Eight of these in each pipetting head pass the drive's push down to a plate that strips tips, 4,000 a year in all. Heights run from the stripping plate's top, with the plate up. That plate is 3.5 mm thick and countersunk for M2.5 x 8 screws from below. Guide holes of 4.1 mm lie from 5.5 to 19.5 and from 69.5 to 75.5. Between them the bore is 4.3 mm up to a ledge at 38.9, then 6.2 mm, with room for 8 mm across from 61.9. The drive's flat face arrives at 82.5 and pushes 7 mm further. A return spring, 4.6 mm inside, stands on the ledge and must lift the part until something on it meets the upper guide at 69.5. The eight share at most 1300 N. Clean, indoor air.

The guides call for a 4 mm rod, which is a stock size of bright bar. Stainless 303 turns well, and only the two ends and one groove need work, in a collet.

The length is 82.5 mm, so the drive meets the rods just as its own stroke ends. With 163 N on each, buckling is far off: even over its full length the rod would hold π² x 193,000 x 12.6 / 82.5² = 3500 N.

The spring needs a shoulder and the upper guide needs a stop. One retaining clip does both. Its groove is 0.65 mm wide, 3.2 mm at the root, and starts at 68.9 mm, so a 0.6 mm clip ends at 69.5, against the guide. A turned collar would have needed thicker bar.

The foot has an M2.5 thread 5.2 mm deep for the 4.5 mm of screw that reaches it. Its edge is broken by only 0.2 mm to keep the bearing face wide, and the top by 0.4 mm.

CAD program (OpenSCAD, mm):

```openscad
// Ejector rod.

$fn = 96;
eps = 0.01;

CONE_Z = 296;
CONE_OUT = 10;
EJECTOR_Z = CONE_Z + CONE_OUT;
EJECTOR_T = 3.5;
ROD_D = 4;
BLOCK_TOP = 379;
SEAL_TOP = 385;
EJECT = 7;
ROD_Z = EJECTOR_Z + EJECTOR_T;
ROD_TOP = SEAL_TOP + EJECT;
CLIP_T = 0.6;
CLIP_GROOVE = 3.2;
THREAD_D = 2.5;
THREAD_PITCH = 0.45;

ROD_L = ROD_TOP - ROD_Z;
ROD_GROOVE_Z = BLOCK_TOP - CLIP_T - ROD_Z;
ROD_THREAD = 5.2;
ROD_CHAMFERS = [0.2, 0.4];
CLIP_SLOT = CLIP_T + 0.05;

// A tapped hole, up from z = 0; a blind one is drilled two pitches deeper.
module thread(d, p, depth) {
    translate([0, 0, -eps]) {
        cylinder(d = d, h = depth + eps);
        cylinder(d = d - p, h = depth + 2 * p + eps);
    }
}

module rod() {
    r = ROD_D / 2;
    root = CLIP_GROOVE / 2;
    groove = ROD_GROOVE_Z + CLIP_SLOT;
    low = ROD_CHAMFERS[0];
    high = ROD_CHAMFERS[1];

    difference() {
        rotate_extrude()
            polygon([
                [0, 0], [r - low, 0], [r, low],
                [r, ROD_GROOVE_Z], [root, ROD_GROOVE_Z], [root, groove], [r, groove],
                [r, ROD_L - high], [r - high, ROD_L], [0, ROD_L]
            ]);
        thread(THREAD_D, THREAD_PITCH, ROD_THREAD);
    }
}

rod();
```
